The fixed jaw of a welding clamp presses the work at two places, with the torch between them. 30,000 are needed a year.

Datum: the middle of the base on the gripping side, z up the jaw, x toward the work; mm.

- The base is joined permanently to an upright plate, 6.3 thick, on the centre line. The plate's top edge slopes 30°, falling toward the back, and a horn on it supports the jaw's back up to z = 16. The jaw must centre itself on this plate.
- The gripping ends must reach x = 38, z = 71. They meet two pads, each 19 wide, at 48 centres.
- A sheet's folded lip, 20 high, must fit behind the gripping ends.
- At least 25 clear between the gripping points for the nozzle; no more than 75 overall.
- The work pushes back toward −x with 1 kN in all.
- Spatter and damp.

Two gripping points with a clear view between them make a U. It is blanked from 4 mm C45 plate, 67 mm wide, with 19 mm prongs round a 29 mm window. The prongs match the opposite pads.

The tips are bent over by 86° and stand 38 mm off the prongs, so the 20 mm lip fits behind them. The inside bend is only 3 mm in radius, and is pressed in steps with an anneal between.

About 30 mm up, beside the window's round foot, 41 mm of plate is left at a lever of 41 mm: 1,000 × 41 / (41 × 4² / 6) = 375 MPa as flat plate. That is about where soft C45 yields, so the fork is hardened to 44 HRC after welding. A pressed rib, 2.6 mm high, stiffens each prong and runs on lower round the bend.

A 6.5 mm slot between two lugs straddles the upright plate and centres the fork for the weld.

The model, in FreeCAD:

```python
"""Fixed fork."""

import math
import FreeCAD as App
import Part
from FreeCAD import Vector

FORK_PLATE = 4
PLATE = 6
SLOT = PLATE + 0.3  # the thickness of the upright plate that the fork straddles
FORK_WIDTH, WINDOW, WINDOW_Z, TIP_R = 67, 29, 37, 2.5
SADDLE_PLAY, SADDLE_Z, LUG = 0.2, 0.3, 2  # a slot between two lugs straddles the plate, and centres the fork for welding
GROOVE_R, RIB_HEIGHT, RIB_GAP = 8, 2.6, 5
LEGS, BEND, TIP_LEAN = ((68.5, 0), (38.3, 86)), 3, 86
RIB = ((58, RIB_HEIGHT), (67, 1.4), (72, 1.3), (103, -0.1))
SADDLE = SLOT + SADDLE_PLAY

HEIGHT = LEGS[0][0]
REACH, LEAN = LEGS[1]
BEND_CUT = BEND * math.tan(math.radians(LEAN) / 2)  # from the corner to either end of the bend


def on_leg(length, depth=0):
    """The x and z of a point on the leaning leg, length from the corner and depth into the plate."""
    c, s = math.cos(math.radians(LEAN)), math.sin(math.radians(LEAN))
    return (length * s - depth * c, HEIGHT + length * c + depth * s)


def row_at(rows, z):
    """The sizes at z, on smooth curves through the rows that stay level where a size repeats."""
    rates = [[(v - u) / (b[0] - a[0]) for u, v in zip(a, b)] for a, b in zip(rows, rows[1:])]
    slopes = [
        rates[0],
        *([2 * p * q / (p + q) if p * q > 0 else 0 for p, q in zip(*pair)] for pair in zip(rates, rates[1:])),
        rates[-1],
    ]
    k = sum(row[0] < z for row in rows[1:-1])
    h = rows[k + 1][0] - rows[k][0]
    t = (z - rows[k][0]) / h
    return [
        a + (b - a) * t * t * (3 - 2 * t) + h * t * (1 - t) * (p * (1 - t) - q * t)
        for a, b, p, q in zip(rows[k], rows[k + 1], slopes[k], slopes[k + 1])
    ]


def profile_at(along):
    """The point and the direction at a length along the bent profile, from its foot."""
    upright = HEIGHT - BEND_CUT
    lean = min(max((along - upright) / BEND, 0), math.radians(LEAN))
    c, s = math.cos(lean), math.sin(lean)
    rest = along - upright - BEND * lean  # the straight part, before or after the bend
    return Vector(BEND * (1 - c) + rest * s, 0, upright + BEND * s + rest * c), Vector(s, 0, c)


def fork_rib(depth):
    """The bead that rises beside the horn, follows one prong over its bend, and fades."""
    middle, centre = (FORK_WIDTH + WINDOW) / 4, (WINDOW_Z + FORK_WIDTH / 2) / 2
    turn = middle * math.pi / 2
    heights = [
        (RIB_GAP, -0.5),
        (RIB_GAP + 5, 1.8),
        (RIB_GAP + 10, RIB_HEIGHT),
        *[(z + turn - centre, height) for z, height in RIB],
    ]

    def station(s):
        angle = min(s, turn) / middle
        at, way = profile_at(centre - middle * math.cos(angle) + max(s - turn, 0))
        origin = Vector(at.x, middle * math.sin(angle), at.z)
        x_dir = Vector(way.z, 0, -way.x)
        normal = Vector(way.x * math.sin(angle), math.cos(angle), way.z * math.sin(angle))
        return origin, x_dir, normal.cross(x_dir)

    fine, planes = [RIB_GAP + (heights[-1][0] - RIB_GAP) * i / 500 for i in range(501)], []
    last = None
    for s in fine:  # a section at every 3 mm of the crest
        origin, x_dir, y_dir = station(s)
        crest = origin - x_dir * 8
        if last is None or s == fine[-1] or (crest - last).Length > 3:
            planes.append((s, origin, x_dir, y_dir))
            last = crest

    sections, radius, chord = [], GROOVE_R + depth, 1.5
    for s, origin, x_dir, y_dir in planes:
        x = GROOVE_R - row_at(heights, s)[1]
        half = math.sqrt(radius**2 - (x - chord) ** 2)
        start = origin + x_dir * chord + y_dir * half
        top = origin + x_dir * (x - radius)
        end = origin + x_dir * chord - y_dir * half
        sections.append(Part.Wire([Part.Arc(start, top, end).toShape(), Part.makeLine(end, start)]))
    return Part.makeLoft(sections, True, False, False, 8)


def fork_form(depth):
    """All that lies on the gripping side of a fork, and depth into its plate."""
    half = FORK_WIDTH / 2 + 10
    upright, radius, turn = HEIGHT - BEND_CUT, BEND + depth, math.radians(LEAN) / 2
    bend = [
        Vector(-depth, -half, upright),
        Vector(BEND - radius * math.cos(turn), -half, upright + radius * math.sin(turn)),
    ]
    x, z = on_leg(BEND_CUT, depth)
    bend.append(Vector(x, -half, z))
    x, z = on_leg(REACH + 10, depth)
    rest = Part.makePolygon([
        bend[2],
        Vector(x, -half, z),
        Vector(60, -half, z),
        Vector(60, -half, -10),
        Vector(-depth, -half, -10),
        bend[0],
    ])
    wire = Part.Wire([Part.Arc(*bend).toShape()] + rest.Edges)
    bead = fork_rib(depth)
    form = Part.Face(wire).extrude(Vector(0, 2 * half, 0))
    return form.fuse(bead).fuse(bead.mirror(Vector(0, 0, 0), Vector(0, 1, 0)))


def fork_outline(length):
    """The flat U, with its saddle, as a prism along x."""

    def points(*pairs):
        return [Vector(-55, y, z) for y, z in pairs]

    outer, inner = FORK_WIDTH / 2, WINDOW / 2
    right = Part.makePolygon(points((outer, outer), (outer, length), (inner, length), (inner, WINDOW_Z)))
    left = Part.makePolygon(points((-inner, WINDOW_Z), (-inner, length), (-outer, length), (-outer, outer)))
    wire = Part.Wire([
        Part.Arc(*points((-outer, outer), (0, 0), (outer, outer))).toShape(),
        *right.Edges,
        Part.Arc(*points((inner, WINDOW_Z), (0, WINDOW_Z - inner), (-inner, WINDOW_Z))).toShape(),
        *left.Edges,
    ])
    u = Part.Face(wire).extrude(Vector(110, 0, 0))

    half = SADDLE / 2 + LUG
    corners = points(
        (-half, -LUG), (half, -LUG), (half + 2 * LUG, 2 * LUG), (-half - 2 * LUG, 2 * LUG), (-half, -LUG)
    )
    lugs = Part.Face(Part.makePolygon(corners)).extrude(Vector(110, 0, 0))
    lugs = lugs.makeFillet(1, [e for e in lugs.Edges if e.BoundBox.XLength > 100 and e.BoundBox.ZMax < 0])
    slot = Part.makeBox(120, SADDLE, 3 * LUG, Vector(-60, -SADDLE / 2, SADDLE_Z - 3 * LUG))
    return u.fuse(lugs).cut(slot)


def fork_tips():
    """What is trimmed off around the rounded tips."""
    x, z = on_leg(REACH)
    middle, width = (FORK_WIDTH + WINDOW) / 4, (FORK_WIDTH - WINDOW) / 2
    tips = Part.makeBox(140, 2 * FORK_WIDTH, 40, Vector(-70, -FORK_WIDTH, -TIP_R))
    for y in (-middle, middle):
        prong = Part.makeBox(140, width, 20, Vector(-70, y - width / 2, -20))
        prong = prong.makeFillet(TIP_R, [e for e in prong.Edges if e.BoundBox.XLength > 100])
        tips = tips.cut(prong)
    tips.rotate(Vector(0, 0, 0), Vector(0, 1, 0), TIP_LEAN)
    tips.translate(Vector(x, 0, z))
    return tips


result = (
    fork_form(FORK_PLATE)
    .cut(fork_form(0))
    .common(fork_outline(120))
    .cut(fork_tips())  # the tips
    .removeSplitter()
)
Part.show(result)
```
